A crawler's camera head turns on a hollow shaft that comes out of the carrier's front. This piece closes the carrier round the shaft. Distances run forward from the carrier's face.

- Ball bearing: 32 mm outside, in a bore of that size, its front 1 mm below the face. Its outer ring has to be held back.
- O-ring groove in the face, 34 to 38 mm in diameter, to be covered.
- Four M3 threads at ±16.5 mm in both directions.
- Shaft: 20 mm; a shoulder of 23.5 mm reaches 1 mm forward.
- Lip seal 20 x 28 x 6 mm, to be carried here.
- The head's back turns past at 11.5 mm.
- Water outside at 0.5 bar. 200 a year.

One piece does three jobs: it holds the bearing, carries the shaft's seal and covers the O-ring. It is milled from 303, which resists rust round the seal's seat.

A spigot of 31.95 mm, 1 mm long, enters the bearing's bore. It centres the seal on the shaft and bears on the outer ring. Spigot and seal seat are cut in the same set-up, since any offset between them would load the lip on one side.

The flange is 42 mm square and 3 mm thick. It covers the O-ring and leaves 4.5 mm from each screw to the edge. A 34 mm boss reaches 10 mm forward, 1.5 mm short of the turning head. The seal goes in from behind, against a 2 mm lip with a 21 mm hole. Water thus pushes it toward the bearing, but the lip shields it from grit and from knocks. The open bore behind it lets the shaft's shoulder turn.

The model, in build123d:

```python
"""Collar. Shuts the front roll bearing in and holds the shaft's seal; z runs forward."""

from build123d import *

CLEARANCE = {1.6: 1.8, 2: 2.4, 2.5: 2.9, 3: 3.4, 4: 4.5, 5: 5.5, 6: 6.6, 8: 9}
EDGE = 0.8
PILOT = 0.05  # off a spigot
BEARINGS = {"6002": (15, 32, 9), "6901": (12, 24, 6), "608": (8, 22, 7), "6800": (10, 19, 5), "6700": (10, 15, 4), "6802": (15, 24, 5), "6902": (15, 28, 7), "6804": (20, 32, 7)}  # ISO 15
COLLAR_W = 42
COLLAR_T = 3
COLLAR_BOSS = (34, 10)
COLLAR_SCREW = 16.5
COLLAR_SPIGOT = 1
ROLL_D = 20
ROLL_SEAL = (20, 28, 6)


def corners(u, v):
    return [(a * u, b * v) for a in (-1, 1) for b in (-1, 1)]


def facing(normal, at=0):
    """The plane square to a side of a piece, with that coordinate: (x, y) on top, (x, z) on the flanks, (y, z) on the ends.
    One of the two runs backward on -Z, +Y and -X."""
    x_dir, z_dir = {"+Z": ((1, 0, 0), (0, 0, 1)), "-Z": ((1, 0, 0), (0, 0, -1)), "-Y": ((1, 0, 0), (0, -1, 0)), "+Y": ((1, 0, 0), (0, 1, 0)),
                    "+X": ((0, 1, 0), (1, 0, 0)), "-X": ((0, -1, 0), (-1, 0, 0))}[normal]
    return Plane([abs(c) * at for c in z_dir], x_dir, z_dir)


DOWN = (Align.CENTER, Align.CENTER, Align.MAX)


def half_section(*points):
    """Half the section of a round piece about Z, from corners (diameter, z) or (diameter, z, chamfer)."""
    plain, outline = [Vector(p[0] / 2, p[1]) for p in points], []
    for k, (p, here) in enumerate(zip(points, plain)):
        outline += [here + (other - here).normalized() * p[2] for other in (plain[k - 1], plain[(k + 1) % len(plain)])] if len(p) > 2 else [here]
    with BuildSketch(Plane.XZ) as sketch:
        Polygon(*outline, align=None)
    return sketch.sketch


def panel(plane, u, v, radius):
    """A rectangle with round corners between the limits u and v; a single number is a width about the middle."""
    (u0, u1), (v0, v1) = ((-w / 2, w / 2) if isinstance(w, (int, float)) else w for w in (u, v))
    with BuildSketch(plane) as sketch:
        with Locations(((u0 + u1) / 2, (v0 + v1) / 2)):
            RectangleRounded(u1 - u0, v1 - v0, radius)
    return sketch.sketch


def holes(plane, points, d, depth, lead=0):
    """Holes into the face that the plane looks out of, with a lead-in chamfer."""
    with Locations(plane):
        with Locations(*points):
            Cylinder(d / 2, depth, align=DOWN, mode=Mode.SUBTRACT)
            if lead:
                Cone(d / 2, d / 2 + lead, lead, align=DOWN, mode=Mode.SUBTRACT)


(boss, length), lip = COLLAR_BOSS, 2
with BuildPart() as collar:
    extrude(panel(Plane.XY, COLLAR_W, COLLAR_W, 4.5), COLLAR_T)
    revolve(half_section((0, -COLLAR_SPIGOT), (BEARINGS["6804"][1] - PILOT, -COLLAR_SPIGOT, 0.3), (BEARINGS["6804"][1] - PILOT, 1), (boss, 1), (boss, length, EDGE), (0, length)), Axis.Z)
    holes(facing("-Z", -COLLAR_SPIGOT), [(0, 0)], ROLL_SEAL[1], COLLAR_SPIGOT + length - lip, 0.3)
    holes(facing("+Z", length), [(0, 0)], ROLL_D + 1, lip)
    holes(facing("+Z", COLLAR_T), corners(COLLAR_SCREW, COLLAR_SCREW), CLEARANCE[3], COLLAR_T)

result = collar.part
```
